This removable adapter holds a screw-on chuck on a T-slotted rotary table. Heights count from the table's top.

- Table: 102 mm across, 12 mm H7 centre bore, free for 9 mm down. Its four slots at right angles take M6 T-nuts, usable from 23 to 44 mm radius. Tables with three slots should fit too.
- M6 cap screws, heads 10 mm across and 6 mm high.
- Chuck: M14 x 1 thread, 15.5 mm deep, with a plain 14 mm mouth 5 mm deep. It seats on a 25 mm hub; the rest of its 65 mm underside stands 5 mm clear and turns.
- Loads: 1,000 N down; 300 N sideways, 26 mm above the chuck's seat; 10 N m when the chuck is tightened.
- Height to the chuck's seat at most 15 mm.
- Wet with coolant. 1,500 a year.

The chuck overlaps the screws and its ring turns only 5 mm above the plate, so 6 mm heads cannot stand on the surface. They are sunk 6.5 mm into a plate 10 mm thick.

The plate is 79 mm across, a broad foot against tipping. Its holes lie at 29 mm radius. Two opposite ones serve the four-slot table; one of them and two more, at 120 degrees, serve a table with three slots.

The chuck's centring should not depend on thread play. The nose therefore starts with a plain register, 13.98 x 4 mm, followed by the thread up to 15 mm. The side load acts 22 mm above the 12.6 mm thread relief: 300 N x 22 mm = 6.6 N m, or 34 MPa there.

Plate, nose and the 11.98 x 6 mm spigot below are turned from one piece of C45, so they can share an axis. Pressing in a separate nose would add an error.

The model, in CadQuery:

```python
"""Back plate."""

import math

import cadquery as cq

FIT = 0.02
EDGE = 0.5  # broken edges
PITCH = {4: 0.7, 5: 0.8, 6: 1, 8: 1.25, 14: 1}  # ISO metric threads; M14 is fine
CLEAR = {4: 4.5, 5: 5.5, 6: 6.6}
RELIEF_W = 2  # thread reliefs
CENTRE_D, SPIGOT_L = 12, 6  # H7 centre bore
PLATE_D, PLATE_T, PLATE_EDGE = 79, 10, 1.3
BOLT_R, BOLT_SINK, BOLT_SINK_DEPTH = 29, 11.5, 6.5
BOLT_ANGLES = 0, 180, 120, 240  # the first two serve this table, the others one with three slots
NOSE_D, NOSE_L, REGISTER_L = 14, 15, 4  # M14 x 1 chuck mount with a plain register


def polar(r, angle):
    return r * math.cos(math.radians(angle)), r * math.sin(math.radians(angle))


def disc(d, z0, z1):
    """A turned diameter between two heights."""
    return cq.Workplane("XY", origin=(0, 0, z0)).circle(d / 2).extrude(z1 - z0)


def relief(d):
    return round(d - 1.4 * PITCH[d], 1)


spigot = disc(CENTRE_D - FIT, -SPIGOT_L, 0).faces("<Z").edges().chamfer(EDGE)
thread = disc(NOSE_D, PLATE_T + REGISTER_L + RELIEF_W, PLATE_T + NOSE_L).faces(">Z").edges().chamfer(1)

plate = (
    disc(PLATE_D, 0, PLATE_T)
    .faces(">Z").edges().chamfer(PLATE_EDGE)
    .faces("<Z").edges().chamfer(EDGE)
    .union(spigot)
    .union(disc(NOSE_D - FIT, PLATE_T, PLATE_T + REGISTER_L))
    .union(disc(relief(NOSE_D), PLATE_T, PLATE_T + REGISTER_L + RELIEF_W))
    .union(thread)
)

result = (
    plate.copyWorkplane(cq.Workplane("XY", origin=(0, 0, PLATE_T)))
    .pushPoints([polar(BOLT_R, a) for a in BOLT_ANGLES])
    .cboreHole(CLEAR[6], BOLT_SINK, BOLT_SINK_DEPTH)
)
```
